A blue light band round the front of a cleaning robot shows people that it is at work. This piece is the band's outer cover: it spreads the light of a row of LEDs and protects them.

Requirements:
- It fills a groove in the bumper, which runs round the front from 200 mm ahead of the robot's middle on one side to the same place on the other. The front lies at 312 mm; the bumper is about 534 mm wide.
- The groove is centred 158 mm above the floor, 24 mm high at its round ends and 26.4 mm at the front.
- The LED strip's face lies 2.6 mm below the bumper's surface at the middle of the front and 2.3 mm at the ends, and the cover is bonded to it. The strip is 12 mm high at its ends and 14.4 mm at the front, centred in the groove.
- Shoes, table legs and trolleys strike here first, with up to 70 N before the robot reacts.
- Splashes and detergent.
- 1,500 a year.

The cover is struck often and must pass light, so I choose polycarbonate in a light-scattering grade, tinted blue; a clear tint would show each LED as a dot. Acrylic would pass light as well but cracks more easily under a blow. Injection moulding gives the U shape directly, so no bent strip pulls at the bond. Alkaline cleaners can craze polycarbonate, above all where it is strained, so a moulded cover, bonded in its groove, still has to be soaked in the floor detergent before the grade is fixed.

The band is 2.8 mm thick at the middle of the front and about 2.5 mm at its ends. In the middle its back lies 2.5 mm under the bumper's surface, 0.1 mm from the LEDs, and that gap takes the adhesive. Its face stands 0.3 mm proud. So close to the LEDs, even a scattering grade may leave a bright spot over each one. A 2.5 mm thick sample therefore still has to be tried on the lit strip before the grade is fixed; if spots show, the strip needs LEDs set closer together.

It leaves the mould forward. Its upper and lower edges therefore spread by 0.7° toward the front, as the groove does, with 0.3 mm of gap on each side. Round ends match the groove and leave no corner to lift.

With the LED strip close behind it, a knock is passed on to the bumper and the cover doesn't have to span the groove. Only its edges reach past the strip, by 5.7 mm all round. If 70 N strikes 10 mm of edge where the band is thinnest, it bends there with about 40 MPa; polycarbonate yields at about 60 MPa.

The part in build123d (millimetres):

```python
"""Diffuser."""

import math
from functools import cache
from build123d import *

UP = (0, 0, 1)
RIGHT = (0, -1, 0)
CUT, KEEP = Mode.SUBTRACT, Mode.INTERSECT
FAR = 400
DRAFT = 0.7
WAIST_X, REAR_FULL, BOW = -40, 6, 0.08  # the widest station; how square the rear corners are; how much the flanks bow
BASE_PLAN = (-319, 312, 270, 7)
BASE_PROFILE = [(10, 20), (0, 130), (0, 195), (36, 202), (38, 260)]  # inset, z: flank, shoulder, neck
BASE_RADII = [300, 20, 6]
LIGHT_END = 200
LIGHT_Z = 158
LIGHT_H = 24
DIFFUSER = 2.5


def slope(length, angle=DRAFT):
    return length * math.tan(math.radians(angle))


def plan(turn, rear, front, half, full, inset):
    """A point of the plan outline: a rectangle with bowed sides and soft corners."""
    c, s = math.cos(turn), math.sin(turn)
    end, full = (front, full) if c > 0 else (rear, REAR_FULL)
    reach = (1 - BOW) * (abs(c) ** full + abs(s) ** full) ** (-1 / full) + BOW
    return WAIST_X + (abs(end - WAIST_X) * reach - inset) * c, (half * reach - inset) * s


def ring(point, angles=range(-180, 180, 9)):
    """A closed curve through point(turn) at the angles round the robot."""
    points = [Vector(point(math.radians(angle))) for angle in angles]
    return Wire(Edge.make_spline(points, periodic=True, parameters=[*angles, angles[0] + 360]))


def stacked(bands):
    """The solid inside bands of rings, each band lofted by itself."""
    faces = [face for rings in bands for face in Shell.make_loft(rings).faces()]
    return Solid(Shell([*faces, Face(bands[0][0]), Face(bands[-1][-1])]))


def base_ring(set_back, z, inset=0):
    rear, front, half, full = BASE_PLAN
    return ring(lambda turn: (*plan(turn, rear + set_back, front - set_back, half - set_back, full, inset), z), range(-90, 270, 9))


@cache
def base(inset=0):
    """The base with its shoulder and neck."""
    with BuildLine(mode=Mode.PRIVATE) as profile:
        FilletPolyline(*BASE_PROFILE, radius=BASE_RADII)
    bands = [[(edge @ (k / 4), (edge % (k / 4)).cross(Vector(UP)) * inset) for k in range(5)] for edge in profile.wire().order_edges()]
    return stacked([[base_ring(p.X, p.Y + step.Y, step.X) for p, step in band] for band in bands])


def light_zone(grow):
    """The light strip's band, round at its ends and drafted toward the front."""
    half = LIGHT_H / 2 + grow
    start = LIGHT_END + LIGHT_H / 2
    wide = half + slope(FAR - start)
    with BuildPart() as zone:
        with BuildSketch(Plane.XZ.offset(-FAR)):
            with BuildLine():
                Polyline((start, LIGHT_Z - half), (FAR, LIGHT_Z - wide), (FAR, LIGHT_Z + wide), (start, LIGHT_Z + half))
                ThreePointArc((start, LIGHT_Z + half), (start - half, LIGHT_Z), (start, LIGHT_Z - half))
            make_face()
        extrude(amount=2 * FAR, dir=RIGHT)
    return zone.part


zone = light_zone(-0.3)
outer = -0.3
inner = DIFFUSER

with BuildPart() as strip:
    add(zone)
    add(base(outer), mode=KEEP)
    add(base(inner), mode=CUT)

result = strip.part
```
